Design the skeleton of a robot's head. It holds the drive that turns the head, and everything else in the helmet hangs on it.

Axes: x left, y back, z up on the turning axis. The drive's output face is at z = 54 and faces down.

- The drive's body is 58 mm across and rises from z = 58.5 to 109. Its mounting face has a 42 mm pilot and six M3 threads on a 50 mm circle.
- The neck sweeps all space below z = 54 within 41 mm of the axis.
- The camera board seats on a face at y = -47, with M2.5 screws at x = ±8, z = 36.
- The microphone board seats on a face at y = 47, with M2.5 screws at x = 0, z = 68 and 84.
- The helmet's back is held by M2.5 screws from behind, bearing at (±27, 28, 63.5) and (0, 47, 94).
- The helmet leaves 50 mm to each side and 60 mm to front and back up to z = 80. Above that it narrows, to 50 mm at the back at z = 98.

The drive can stall at 33 N m. Quantity: 3,000 a year.

Everything is placed round one ring, so I make a single A380 die casting: a flat plate with the ring in it, a leg down to the camera and a leg up to the microphones. All of it draws along z, so the die needs no slide.

The ring is 4 mm thick, from z = 54.5 to 58.5, which keeps it 0.5 mm above the turning neck. Its screws are countersunk from below for the same reason. The camera leg must pass the neck, so its inner face starts 41.8 mm from the axis, outside the swept space.

Both legs are milled flat at y = ±47 and are about 5 mm thick, enough for M2.5 threads cut right through. The rear leg runs on to z = 98 and takes the helmet's upper screw. Two short tabs on the plate take the lower pair. Three well-spread points hold the helmet without a further bracket.

The part in FreeCAD (millimetres):

```python
"""Head frame."""

import FreeCAD as App
import Part
from FreeCAD import Vector
import math

Z = Vector(0, 0, 1)
FRONT, BACK = Vector(0, -1, 0), Vector(0, 1, 0)
HEAD_Z, HEAD_YAW_Z = -12, 42  # from the head pitch axis: the zero of the head's sizes, and the yaw output's face

# cover screws: where the well's floor lies on the frame
HEAD_MOUNTS = [Vector(27, 28, 63.5), Vector(-27, 28, 63.5), Vector(0, 47, 94)]

# the small joint module
D = 58
STAND = 4.5  # the output face stands so far before the mounting face
CIRCLE = 50  # screws of the housing
NOSE = 42  # its pilot

GAP = 0.5  # between a frame's ring and the link that turns in front of it
STOCK = 0.5  # left on castings for machining
CAST_DRAFT, TALL_DRAFT = 2, 0.6
CLEARANCE = 3.4
HEAD_D = 6.72  # ISO 10642
LEAD = 1.2  # the tool cuts from so far before the point
CAMERA_Z, HEAD_LEG_Y = 36, 47


def slope(degrees):
    return math.tan(math.radians(degrees))


def both(half):
    """A symmetric outline from its half on the +x side."""
    return [*half, *((-u, v, r) for u, v, r in reversed(half))]


def box_outline(u0, u1, v0, v1, r):
    return [(u0, v0, r), (u1, v0, r), (u1, v1, r), (u0, v1, r)]


def outline(corners, inset, height):
    """A closed wire through convex, counterclockwise corners (u, v, radius), set in by inset."""
    points = [Vector(u, v, height) for u, v, _ in corners]
    ways = [(b - a).normalize() for a, b in zip(points, points[1:] + points[:1])]
    ends = []
    for k, (_, _, r) in enumerate(corners):
        a, b = ways[k - 1], ways[k]
        point = points[k] + Z.cross(a + b) * (inset / (1 + a.dot(b)))
        if r:
            radius = max(r - inset, 0.8)
            half_turn = a.getAngle(b) / 2
            leg = radius * math.tan(half_turn)
            middle = point + (b - a).normalize() * (radius / math.cos(half_turn) - radius)
            ends.append((point - a * leg, middle, point + b * leg))
        else:
            ends.append((point, None, point))
    edges = []
    for k, (start, middle, end) in enumerate(ends):
        if middle is not None:
            edges.append(Part.Arc(start, middle, end).toShape())
        edges.append(Part.LineSegment(end, ends[(k + 1) % len(ends)][0]).toShape())
    return Part.Wire(edges)


def prism(corners, start, end, draft):
    """The outline from one height to another; it narrows toward the end by the draft."""
    inset = slope(draft) * abs(end - start)
    return Part.makeLoft([outline(corners, 0, start), outline(corners, inset, end)], True, True)


def clearance(at, depth):
    """A countersunk screw hole, upward from a point."""
    start = at - Z * LEAD
    sink = HEAD_D / 2 + LEAD
    return [Part.makeCylinder(CLEARANCE / 2, depth + LEAD, start, Z), Part.makeCone(sink, 0, sink, start, Z)]


def tapped(at, way, screw, thread):
    return Part.makeCylinder(screw / 2, thread + LEAD, at - way * LEAD, way)


def round_about(d, z, count=6, first=30):
    """Points on a screw circle."""
    return [Vector(d / 2 * math.cos(a), d / 2 * math.sin(a), z) for a in (math.radians(first + k * 360 / count) for k in range(count))]


CAMERA_SCREWS = [Vector(s * 8, -HEAD_LEG_Y, CAMERA_Z) for s in (1, -1)]
MICROPHONE_SCREWS = [Vector(0, HEAD_LEG_Y, z) for z in (68, 84)]


def head_frame():
    """A ring for the yaw module, with a leg down to the camera and one up to the microphones. The helmet's back is screwed to that leg and to two tabs."""
    x, y, z = HEAD_MOUNTS[0]
    base = HEAD_YAW_Z - HEAD_Z + GAP
    seat = HEAD_YAW_Z - HEAD_Z + STAND
    top = seat + STOCK
    radius = D / 2 + 1.2
    disc = Part.makeCone(radius, radius - slope(CAST_DRAFT) * (top - base), top - base, Vector(0, 0, base), Z)
    plate = prism(both([(13, -HEAD_LEG_Y - 0.9, 1), (24, -16, 0), (x + 4.8, y - 7, 2), (x + 4.8, y + 0.6, 1), (11.4, HEAD_LEG_Y + 1.1, 1)]), base, top, CAST_DRAFT)
    camera_leg = prism(box_outline(-12.6, 12.6, -HEAD_LEG_Y - 0.9, -41.8, 1), base, CAMERA_Z - 6, TALL_DRAFT)
    rear_leg = prism(box_outline(-10.5, 10.5, 41.8, HEAD_LEG_Y + 0.8, 1), top, HEAD_MOUNTS[2].z + 4, TALL_DRAFT)
    tabs = [prism(box_outline(s * x - 4.2, s * x + 4.2, y - 5, y + 0.03, 0.8), top, z + 4, 1) for s in (1, -1)]
    blank = disc.multiFuse([plate, camera_leg, rear_leg, *tabs]).removeSplitter()

    # the module's seat and pilot bore, and the pads on the legs
    cuts = [
        Part.makeCylinder((D + 1) / 2, 3, Vector(0, 0, seat), Z),
        Part.makeCylinder(NOSE / 2, seat - base + 2, Vector(0, 0, base - 1), Z),
        Part.makeCylinder(22, 3, Vector(0, -HEAD_LEG_Y, CAMERA_Z + 8), FRONT),
        Part.makeCylinder(27, 3, Vector(0, HEAD_LEG_Y, 76), BACK),
    ]
    part = blank
    for cut in cuts:
        part = part.cut(cut)

    bores = [tool for p in round_about(CIRCLE, base) for tool in clearance(p, STAND + 0.5)]
    bores += [tapped(p, BACK, 2.5, 6) for p in CAMERA_SCREWS]
    bores += [tapped(p, FRONT, 2.5, 6) for p in MICROPHONE_SCREWS + HEAD_MOUNTS]
    for bore in bores:
        part = part.cut(bore)
    return part.removeSplitter()


result = head_frame()
Part.show(result)
```
